Front half of a two-piece piston in a 20 mm bore, 5,000 a year. It is clamped between the shoulder of a 10 mm piston rod, whose stud is 6 mm, and the hub of the rear half. That hub is 9.95 mm in diameter and stands 5.1 mm out from the rear half's disc. A ring magnet, 18.5 x 10 x 2.5 mm, sits on the hub between this piece and the disc. It is brittle and must not be clamped; leave it 0.1 mm.

The piece also carries a split guide ring, 17.6 mm inside, 19.8 outside and 2.3 wide, which keeps metal off the bore. Sensors outside the cylinder read the magnet, so the field must get out. Its front face runs into an elastic ring, 15 to 18 mm in diameter, with up to 1.3 kN.

The field has to pass, so steel is out. Aluminium 6061-T6 is non-magnetic and light, and every surface is round, so the piece is turned. The guide ring's groove and the hub's pocket are cut in one chucking and stay concentric.

The pocket depth follows from the magnet. Of the hub's 5.1 mm, 2.6 mm must stay free for the magnet and its play, so the pocket is 2.5 mm deep. The clamp force then runs through hub and floor and not through the magnet. The floor is 1.6 mm thick, with a 6.1 mm bore for the stud.

The guide ring's groove is 2.5 mm wide and 17.6 mm at its floor, with a 0.8 mm land each side. That makes the piece 4.1 mm long. At 19.4 mm outside, the metal stands 0.3 mm off the bore while the guide ring stands 0.1 mm off, so the ring touches first.

CAD program (build123d, mm):

```python
"""Magnet holder."""

from math import radians, tan
from build123d import *

BORE = 20
LEAD_IN = 0.3
EDGE = 0.2
PISTON_D = 19.4
LAND = 0.8  # on each side of the guide ring's groove
WEAR_GROOVE_D, WEAR_GROOVE_W = 17.6, 2.5
HOLDER_BORE = 6.1
HUB_D, HUB_PILOT_L = 10, 2.5
HOLDER_L = WEAR_GROOVE_W + 2 * LAND


def half_section(*corners):
    """The half section of a round piece about z, from (diameter, z) corners."""
    with BuildSketch(Plane.XZ) as section:
        with BuildLine():
            Polyline(*[(d / 2, z) for d, z in dict.fromkeys(corners)], close=True)
        make_face()
    return section.sketch


def ring_section(bore, outside, length, inner=0.0, outer=0.0, start=0.0):
    """The half section of a plain ring, with its inner and outer edges chamfered."""
    end = start + length
    corners = [(bore, start + inner), (bore + 2 * inner, start), (outside - 2 * outer, start), (outside, start + outer),
               (outside, end - outer), (outside - 2 * outer, end), (bore + 2 * inner, end), (bore, end - inner)]
    return half_section(*corners)


def seat(d, depth, lead_in=LEAD_IN, angle=45):
    """The room of a flat-bottomed hole down from z = 0, its mouth chamfered at that angle to the axis."""
    with BuildPart() as room:
        revolve(half_section((0, 0), (d + 2 * lead_in, 0), (d, -lead_in / tan(radians(angle))), (d, -depth), (0, -depth)), Axis.Z)
    return room.part


with BuildPart() as holder:
    revolve(ring_section(HOLDER_BORE, PISTON_D, HOLDER_L, EDGE, EDGE), Axis.Z)
    revolve(ring_section(WEAR_GROOVE_D, BORE, WEAR_GROOVE_W, start=LAND), Axis.Z, mode=Mode.SUBTRACT)
    with Locations((0, 0, HOLDER_L)):
        add(seat(HUB_D, HUB_PILOT_L), mode=Mode.SUBTRACT)

result = holder.part
```
